A welding robot's foot doesn't match the threads in its table, and this part joins the two; we need 500 a year. Measured from its centre, the table has M8 threads at ±97 mm in both directions, while the foot, 150 mm across, brings four M8 bolts at 0, 90, 180 and 270° on a 132 mm circle, reaching 14 mm below its underside, and two 8 mm dowels at 45 and 225° on the same circle. The foot's rubber cord seals on the top face, the arm tips it with up to 270 N m amid spatter and dust, nothing may stand proud beside the foot, and the footprint must stay within 240 × 240 mm.

The part is a flat block with holes, so I mill it from S235 plate, which is cheap and holds steel threads well. The table holes set the width: 216 mm leaves 11 mm from their centres to the edge.

At 270 N m, two opposite foot bolts carry about 270 / 0.132 = 2.0 kN, little for M8. Thickness follows the holes. The foot's threads are 17 mm deep, and drill run-out and point take them to about 23 mm. In 30 mm they stay blind, with 7 mm closed below, so no dirt climbs through.

The table bolts sit in counterbores 15 mm wide and 9 mm deep, which sink an 8 mm head by 1 mm. The dowel holes are reamed to 7.98 mm, 12 deep, so the pins stay in the plate when the foot is lifted. The top is faced for the cord, edges are chamfered 0.5 mm, and black paint keeps rust off.

CAD program (CadQuery, mm):

```python
"""Mounting plate."""

import cadquery as cq

PRESS = 0.02
PITCH = 1.25  # M8, coarse
CLEAR = 9
SEAT = 15
PLATE_W, PLATE_T, PLATE_HOLES, PLATE_EDGE = 216, 30, 194, 0.5
BOLT_R = 66


def drill(d, depth, pilot_d, pilot_depth):
    """Cutter of a tapped or reamed hole with its pilot drill, down from the origin."""
    return (
        cq.Workplane("XZ")
        .polyline([
            (0, 0),
            (d / 2, 0),
            (d / 2, -depth),
            (pilot_d / 2, -depth),
            (pilot_d / 2, -pilot_depth),
            (0, -pilot_depth - 0.3 * pilot_d),
        ])
        .close()
        .revolve(360, (0, 0, 0), (0, 1, 0))
        .val()
    )


def circle(cutter, start, count):
    """Cutters on the bolt circle."""
    return (
        cq.Workplane("XY", origin=(0, 0, PLATE_T))
        .polarArray(BOLT_R, start, 360, count)
        .eachpoint(lambda place: cutter.moved(place))
    )


plate = (
    cq.Workplane("XY")
    .box(PLATE_W, PLATE_W, PLATE_T, centered=(True, True, False))
    .edges("|Z").fillet(2)
    .faces("|Z").edges().chamfer(PLATE_EDGE)
)

# corner holes, with chamfered counterbores
plate = (
    plate.faces(">Z").workplane(origin=(0, 0, PLATE_T))
    .rarray(PLATE_HOLES, PLATE_HOLES, 2, 2)
    .cboreHole(CLEAR, SEAT, 9)
    .faces(">Z").edges(cq.selectors.RadiusNthSelector(-1)).chamfer(PLATE_EDGE)
)

bolts = circle(drill(8, 17, 6.8, 17 + 3 * PITCH), 0, 4)
foot_pins = circle(drill(8 - PRESS, 12, 7.8, 13), 45, 2)

result = plate.cut(bolts).cut(foot_pins)
```
